- Houses the cells of a drone's slide-in battery, which crews change by hand.
- Datum (mm): centre of the open end; depth runs inward.
- Battery tunnel around it: 57.6 x 52.2 with 3.9 corners at depth 0, narrowing by 1.25 a side to depth 141.
- Six lithium pouch cells: a stack 51 wide, 40.2 high, 558 g, from 9 outside the open end to depth 125.9. They swell with age; leave 15% of the stack's height.
- Circuit board, 50 x 44, upright across the case; its far face must rest at depth 132.5.
- Socket on that board: 24.1 x 8.1, centred, reaching through the far end to depth 139.
- End cap: enters the open end by 1.2 with a 54.1 x 48.7 collar.
- A seal presses on the far end with 20 N.
- Must not feed a fire. 20,000 a year.

This is a long box, open at one end only, so I mould it in flame-retardant PC-ABS over one deep core. The tunnel's own taper, 1.25 mm a side, becomes the draft, about half a degree. The case follows the tunnel with 0.3 mm to spare on each side and slides in freely until the last millimetres.

Walls are 1.4 mm. At the deep end of the stack, where the case is tightest, 46.5 mm of inside height remains. That leaves 6.3 mm over the 40.2 mm stack, or 16%, for swelling.

The far end is closed except for a 24.2 x 8.2 mm window, which fits the socket closely. Four short ribs stand on it and catch the upper and lower edges of the board at depth 132.5. They carry the push of the stack and, as the pack is drawn out, the pull of the contacts, and keep the solder joints off the wall. As the pack goes in, the contacts push the board the other way, off the ribs; the socket is glued into its window, and that bond takes the push.

The model, in CadQuery:

```python
"""Battery case, in the aircraft's coordinates: the open end is centred on (0, 93, 64), depth runs toward -y, and z is up."""

import cadquery as cq

WALL = 1.5
PACK_W, PACK_H, PACK_Z, PACK_WALL, PACK_TAPER = 57, 51.6, 64, 1.4, 1.25
PACK_FRONT = -46
PACK_REAR = 93
BMS_Y, BMS_RIBS = PACK_FRONT + 6.5, [(x, z) for x in (12.5, -12.5) for z in (22.3, -22.3)]  # the battery board, and the ribs that it bears on
FRAME_FRONT = -50.3
COVE_R = WALL / 2


def drafted(width, height, radius, *levels):
    """A drafted block with rounded corners, centred on the pack's axis; each level is (y, inset)."""
    sections = [
        cq.Sketch()
        .rect(width - 2 * inset, height - 2 * inset)
        .vertices()
        .fillet(radius - inset)
        .moved(cq.Location(cq.Vector(0, 0, -y)))
        for y, inset in levels
    ]
    return cq.Workplane("XZ", origin=(0, 0, PACK_Z)).placeSketch(*sections).loft(ruled=True)


def pack_block(front, grow=0.0):
    return drafted(PACK_W + 2 * grow, PACK_H + 2 * grow, 3.6 + grow, (PACK_REAR, 0), (front, PACK_TAPER))


def socket_window():
    return (
        cq.Workplane("XZ", origin=(0, PACK_FRONT + 3, PACK_Z))
        .rect(24.2, 8.2)
        .extrude(PACK_FRONT + 3 - (FRAME_FRONT - 1))
        .edges("|Y")
        .fillet(1)
    )


# A pocket whose floor meets its walls in a radius
room = pack_block(PACK_FRONT + PACK_WALL, -PACK_WALL).faces("<Y").edges().fillet(COVE_R)
case = pack_block(PACK_FRONT).cut(room)

rib = drafted(PACK_WALL, 3.2, 0.4, (BMS_Y, 0), (PACK_FRONT + 0.6, -0.1))
for x, z in BMS_RIBS:
    case = case.union(rib.translate((x, 0, z)))

result = case.cut(socket_window())
```
